- One of a pair that squeezes a transformer core's bottom yoke from both sides and carries the coils. Yearly need: 800.
- Datum: middle of the length, the face toward the yoke, the lower edge.
- Yoke: reaches 477.5 mm to each side. It must not be drilled.
- Four M16 rods draw the pair together, at x ±510 mm, heights 45 and 115 mm.
- Three feet below take M12 bolts at x 0 and ±375 mm, 35 mm out from the yoke face.
- Four upright M16 tie rods at x ±187.5 and ±545 mm, also 35 mm out, come down from above to height 118 mm.
- Blocks under the coils stand at height 160 mm, 2 to 57 mm out.
- In a lift each tie rod pulls 2 kN; the coils' pressing force adds to it.
- Tank: 1,138 mm clear length, between the ramps that guide the clamps' ends in. Hot oil.

The yoke needs a stiff flat face, and the coils and feet need level ledges above and below it. A channel gives all three. Rolled stock doesn't come in this section: UPN 160 is 65 mm wide, with a 7.5 mm web and tapered flanges. So I weld it from 8 mm S235 plate, a 160 mm web and two 55 mm flanges, with full-penetration seams ground flush outside, then straighten and drill it.

It is 160 mm high and 63 mm wide, with 8 mm walls. The upper flange holds the coil blocks' full depth with 6 mm to spare. The open side faces away from the core, so a spanner reaches the nuts inside.

At 1,130 mm long it leaves 4 mm at each end of the tank. That length also puts the cross rods beyond the yoke's ends, so the core stays whole. The holes are 17.5 mm for M16 and 13.5 mm for M12.

A tie rod pulls 27 mm from the web. At the clamp's end about 50 mm of flange resists it: 2 kN gives 101 MPa, so the pressing force may add about 2.6 kN a rod there before the steel yields.

The model, in FreeCAD:

```python
"""Lower clamp."""

import FreeCAD as App
import Part
from FreeCAD import Vector

LIMB_PITCH = 375
LIMB_X = (-LIMB_PITCH, 0, LIMB_PITCH)
PACKETS = ((205, 74), (190, 106), (170, 136), (150, 158), (120, 182), (100, 193), (85, 200))  # strip width, stack over that packet
CORE_STACK = PACKETS[-1][1]
LINER_T = 3
CLAMP_L, CLAMP_H, CLAMP_W, CLAMP_T = 1130, 160, 63, 8
CLAMP_Y = CORE_STACK / 2 + LINER_T
FLANGE_Y = 138  # line of the holes in the clamps' flanges
CROSS_X = 510
CROSS_PITCH = 70
TIE_X = LIMB_PITCH / 2
END_TIE_X = 545
CLEAR = {4: 4.5, 6: 6.6, 10: 11, 12: 13.5, 16: 17.5}
TIE_XS = (-END_TIE_X, -TIE_X, TIE_X, END_TIE_X)
LOWER_CLAMP_HOLES = {12: LIMB_X}, {16: TIE_XS}


def channel_section(height, width, wall, x):
    points = [(0, 0), (width, 0), (width, wall), (wall, wall), (wall, height - wall), (width, height - wall), (width, height), (0, height)]
    return Part.Face(Part.makePolygon([Vector(x, y, z) for y, z in points + points[:1]]))


def yoke_clamp(bottom_holes, top_holes):
    """A channel with its back on y = 0; each flange has a row of clearance holes, listed by thread."""
    channel = channel_section(CLAMP_H, CLAMP_W, CLAMP_T, -CLAMP_L / 2).extrude(Vector(CLAMP_L, 0, 0))
    cutters = []
    for x in (-CROSS_X, CROSS_X):
        for z in (CLAMP_H / 2 - CROSS_PITCH / 2, CLAMP_H / 2 + CROSS_PITCH / 2):
            cutters.append(Part.makeCylinder(CLEAR[16] / 2, CLAMP_T, Vector(x, 0, z), Vector(0, 1, 0)))
    for z, holes in ((0, bottom_holes), (CLAMP_H - CLAMP_T, top_holes)):
        for d, xs in holes.items():
            for x in xs:
                cutters.append(Part.makeCylinder(CLEAR[d] / 2, CLAMP_T, Vector(x, FLANGE_Y - CLAMP_Y, z)))
    return channel.cut(cutters)


result = yoke_clamp(*LOWER_CLAMP_HOLES)
Part.show(result)
```
